- Keeps a 12 kg battery down in a mobile robot, and comes off whenever the battery is changed.
- Datum: middle of the battery's underside; X along travel, Y across, Z up.
- Battery: 165 along X, 240 along Y, 175 high. Plugs stand on its top from X ±43 outward.
- Foam pad: 36 × 200 and 6 thick, between strap and battery; it should be squeezed to 4.
- Fixing points: M5 threads at X 0, Y ±139, under a flat face at Z 0, reached from above.
- A tray already holds the battery along X.
- Loads: 118 N upward when a van hits a bump, the battery's own weight. Along Y it only has to be kept from shifting.
- 200 a year.

A bridge of sheet does the job in one piece. It goes up one end of the battery, across the top and down the other, and two screws free it.

Inside it measures 242 × 179. That leaves 1 mm at each end of the battery, so the legs stop it shifting along Y, and 4 mm above it for the squeezed foam. The width is 70, which stays 8 mm clear of the plugs on both sides.

The upward bump sets the thickness. With 118 N spread over the pad's 200 mm, the 242 mm span bends with 118 × 242/4 - 118 × 200/8 = 4,190 N mm. Sheet 3 thick and 70 wide has 105 mm³, so it sees 40 MPa, well within aluminium 5052-H32.

It is laser-cut with two 5.5 mm holes and folded four times at 3 mm inner radius. The 30 mm feet give the screw heads a flat clear of the bends.

CAD program (CadQuery, mm):

```python
"""Battery strap."""

import cadquery as cq

battery = (165, 240, 175)
battery_play = 1
strap_w = 70
strap_t = 3
strap_foot = 30
strap_screw_y = 139
foam_gap = 4
CLEAR = {3: 3.4, 4: 4.5, 5: 5.5, 6: 6.6, 8: 9}

strap_screws = [(0, -strap_screw_y), (0, strap_screw_y)]


def top_hat(half, high, foot, t, width):
    """A bridge of sheet, half wide and high inside, with a foot at each side."""
    near = [(-half - foot, 0), (-half, 0), (-half, high), (half, high), (half, 0), (half + foot, 0)]
    far = [(half + foot, t), (half + t, t), (half + t, high + t), (-half - t, high + t), (-half - t, t), (-half - foot, t)]

    def at_bend(edge):
        return abs(edge.Center().y) < half + 2 * t

    return (
        cq.Workplane("YZ")
        .workplane(offset=-width / 2)
        .polyline(near + far)
        .close()
        .extrude(width)
        # inside of the bends
        .edges("|X")
        .edges("not(<Z or >Z)")
        .filter(at_bend)
        .fillet(t)
        # outside of the bends
        .edges("|X")
        .edges("<Z or >Z")
        .filter(at_bend)
        .fillet(2 * t)
    )


strap = (
    top_hat(battery[1] / 2 + battery_play, battery[2] + foam_gap, strap_foot, strap_t, strap_w)
    .copyWorkplane(cq.Workplane("XY", origin=(0, 0, strap_t)))
    .pushPoints(strap_screws)
    .hole(CLEAR[5])
)

result = strap
```
